Inside a robot vacuum's dust bin, a removable tray must hold the filters over the dirt and let no air pass beside them. Heights count from the top of the bin's partition, which bounds the dirt chamber at the rear.

- Chamber mouth: 148.8 mm wide, 74 mm from front wall to partition. The partition is 1.6 mm thick; clean air falls behind it, so that gap stays open.
- Ribs on the side walls offer support at −3.2 mm.
- Filters: mesh, foam and pleated cartridge, 108 × 48 mm, 9.5 mm thick together. The cartridge has a foam band round its edge.
- Seal: a foam band 3 mm square, in a gap of 2.2 mm to the partition and 2.1 mm to the chamber's other walls.
- Ribs under the bin's door come down to 1.6 mm over the filters and behind them, and so does the door's finger pocket in front of them; the door itself comes down to 6 mm.
- Air flows upward with 1 kPa across the filters.
- The owner lifts it out by hand. 200,000 a year.

The tray is a plate with a basket, moulded in ABS, since loads are small: 1 kPa over the whole mouth lifts it with 11 N, and the door holds it down, with its ribs behind the basket and its finger pocket in front.

The plate is 1.6 mm thick, just the height left under those ribs. It clears the walls by about 0.2 mm and ends flush with the partition's rear face, so the clean-air gap stays open.

The basket is 9.6 mm deep inside. The filters end just below the plate's top, where the ribs keep them in place. The basket's walls lean out by 1°, which leaves up to 0.2 mm a side beside the cartridge; its edge band must fill that. A deeper basket would only take room from the dirt. Its floor is a grid of 12 windows, 15.5 × 21 mm, which leaves about 75 % of the filter's area open.

A skirt hangs 3.2 mm below the plate, 2.2 mm inside the partition and 2.1 mm inside the chamber's other walls. It carries the foam band, squeezed by 27 to 30 %, and rests on the side ribs.

Two upright grips stand beside the basket, 3.8 mm above the plate, and fit under the door. All faces draw up or down, so the mould needs no slides.

The part in FreeCAD (millimetres):

```python
"""Filter tray, drawn in its place in the robot: z counts from the floor of the room, so the partition's top lies at z = 64.5 (TRAY_Z). The rear is toward +y."""

import math

import FreeCAD as App
import Part
from FreeCAD import Vector

CASE_WALL = 1.6
DRAFT = 1
FINE_DRAFT = 0.6
CASE_COVE = 0.8
SEAM = 0.3
BIN_X = 76.5
BIN_Y = (-27, 61)
BIN_WALL = 2
PARTITION_Y = 49
TRAY_Z = 64.5
FILTER_X, FILTER_Y, FILTER_Z = 54, (-6, 42), 56.5
BAND_GAP = 2.2
BAND_SKIRT = 3.2
FAR = 400


def rect(x0, x1, y0, y1, z, radius=0):
    """A closed wire at height z."""
    if not radius:
        return Part.makePolygon([Vector(x0, y0, z), Vector(x1, y0, z), Vector(x1, y1, z),
                                 Vector(x0, y1, z), Vector(x0, y0, z)])
    corners = []
    for x, y, start in [(x1 - radius, y0 + radius, -90), (x1 - radius, y1 - radius, 0),
                        (x0 + radius, y1 - radius, 90), (x0 + radius, y0 + radius, 180)]:
        angles = [math.radians(start + turn) for turn in (0, 45, 90)]
        corners.append([Vector(x + radius * math.cos(a), y + radius * math.sin(a), z) for a in angles])
    edges = []
    for i, corner in enumerate(corners):
        edges.append(Part.Arc(*corner).toShape())
        edges.append(Part.LineSegment(corner[2], corners[(i + 1) % 4][0]).toShape())
    return Part.Wire(edges)


def block(x0, x1, y0, y1, z0, z1, slope=DRAFT, radius=0):
    """The rectangle, laid at z0 and extruded to z1; its sides lean in by the slope on the way."""
    start = rect(x0, x1, y0, y1, z0, radius)
    if not slope:
        return Part.Face(start).extrude(Vector(0, 0, z1 - z0))
    lean = abs(z1 - z0) * math.tan(math.radians(slope))
    end = rect(x0 + lean, x1 - lean, y0 + lean, y1 - lean, z1, radius - lean if radius else 0)
    return Part.makeLoft([start, end], True, True)


def rib(x0, x1, y0, y1, root, tip):
    """A wall that has these sizes at its tip and thickens toward its root."""
    return block(x0, x1, y0, y1, tip, root, -FINE_DRAFT)


def filter_block(more, z0, z1):
    return block(-FILTER_X - more, FILTER_X + more, FILTER_Y[0] - more, FILTER_Y[1] + more,
                 z0, z1, -DRAFT, 2 + more)


def chamber_block(less, z0, z1):
    """The mouth of the dirt chamber, this far inside its walls."""
    x, front, rear = BIN_X - BIN_WALL - less, BIN_Y[0] + BIN_WALL + less, PARTITION_Y - less
    return block(-x, x, front, rear, z0, z1, 0, 1)


x, top, bars = BIN_X - BIN_WALL - SEAM, TRAY_Z + CASE_WALL, 6
pitch, middle = 2 * FILTER_X / bars, sum(FILTER_Y) / 2

less = BIN_WALL + SEAM
tray = block(-x, x, BIN_Y[0] + less, BIN_Y[1] - less, TRAY_Z, top, 0, 5 - less)
tray = tray.common(block(-x - 1, x + 1, -FAR, PARTITION_Y + 1.6, TRAY_Z, top, 0))

# filter well, with a fillet under the plate
tray = tray.fuse(filter_block(CASE_WALL, FILTER_Z - CASE_WALL, TRAY_Z + 1)).removeSplitter()
seam = [e for e in tray.Edges
        if abs(e.CenterOfMass.z - TRAY_Z) < 0.01
        and e.BoundBox.XMin > -FILTER_X - 6 and e.BoundBox.XMax < FILTER_X + 6]
tray = tray.makeFillet(CASE_COVE, seam)

band = chamber_block(BAND_GAP, TRAY_Z, TRAY_Z - BAND_SKIRT).cut(
    chamber_block(BAND_GAP + 1.4, TRAY_Z, TRAY_Z - BAND_SKIRT))
tray = tray.fuse(band).removeSplitter()

# grips
grip = rib(FILTER_X + 8, FILTER_X + 9.4, 8, 28, top - 1, top + 3.8)
tray = tray.multiFuse([grip, grip.mirror(Vector(0, 0, 0), Vector(1, 0, 0))]).removeSplitter()
seam = [e for e in tray.Edges
        if abs(e.CenterOfMass.z - top) < 0.01
        and FILTER_X + 6 < abs(e.CenterOfMass.x) < FILTER_X + 11]
tray = tray.makeFillet(CASE_COVE, seam)

tray = tray.cut(filter_block(0, FILTER_Z, top))

width, length = pitch - 2.5, middle - FILTER_Y[0] - 3
spacing = middle - FILTER_Y[0] - 1
openings = []
for i in range(bars):
    for j in range(2):
        cx = (i - (bars - 1) / 2) * pitch
        cy = middle + (j - 0.5) * spacing
        openings.append(block(cx - width / 2, cx + width / 2, cy - length / 2, cy + length / 2,
                              FILTER_Z - CASE_WALL, FILTER_Z, 0, 1))
tray = tray.cut(openings).removeSplitter()

result = tray
Part.show(result)
```
